A hand-held telescope has a mahogany barrel with a brass collar at its eye end. This part ties the collar to the wood. Distances run from the barrel's end face toward the eye.

- Barrel: 55 mm outside, 42 mm bore, square end face at 0.
- Collar: a 41.8 mm tube that passes through the part into the bore. Its 43 mm shoulder faces the wood at 2.5 mm.
- Load: 100 N pulling the collar out of the barrel, and hand pushes inward.
- Laid on a table, the telescope must not rest on the barrel's varnish at this end.
- The storage tray is 65 mm wide.
- No fastenings may show from the side.
- Salt spray, wiped dry; the part is seen and handled.
- 200 a year.

An outward pull draws the collar's shoulder away from this part, so the shoulder can't carry it. I solder the collar into a 41.9 mm bore: over 2.5 mm the load is 100 / (pi x 41.8 x 2.5) = 0.3 MPa. Inward, the shoulder presses the ring onto the wood.

Six 2 mm brass wood screws hold the ring, 17 N each. They sit on a 24.25 mm radius, the middle of the 6.5 mm wood wall, and run along the barrel, so their heads face the eye and not the side. The holes are 2.2 mm, countersunk to 4 mm so that the heads lie flush.

The outside is 58 mm, 1.5 mm proud of the barrel all round, so the brass touches the table first. Its edges are rounded for the hand. It is turned from C360 brass, parted off, drilled, soldered, then polished and lacquered against the spray.

CAD program (CadQuery, mm):

```python
"""Rear rim."""

import cadquery as cq

BEAD_D = 58
RIM_T = 2.5
PLAY = 0.1
WOOD_PLAY = 0.2
REAR_BORE = 42
REAR_SCREW = (2, 16)
SCREW_COUNT = 6
REAR_SCREW_R = 24.25
SPIGOT_D = REAR_BORE - WOOD_PLAY

OUTERMOST = cq.selectors.RadiusNthSelector(-1)

bore, screw = SPIGOT_D + PLAY, REAR_SCREW[0]
rim = (
    cq.Workplane("XZ")
    .polyline(
        [
            (bore / 2, 0),
            ((BEAD_D - 1) / 2, 0),
            (BEAD_D / 2, 0.7),
            (BEAD_D / 2, RIM_T),
            (bore / 2, RIM_T),
        ]
    )
    .close()
    .revolve(360, (0, 0), (0, 1))
)
rim = rim.edges("%CIRCLE").edges(OUTERMOST).edges("<Z").fillet(0.8)
rim = rim.edges("%CIRCLE").edges(OUTERMOST).edges(">Z").fillet(1.4)
rim = (
    rim.faces(">Z")
    .workplane(origin=(0, 0, 0))
    .polarArray(REAR_SCREW_R, 30, 360, SCREW_COUNT)
    .cskHole(screw + 2 * PLAY, 2 * screw, 90)
)

result = rim
```
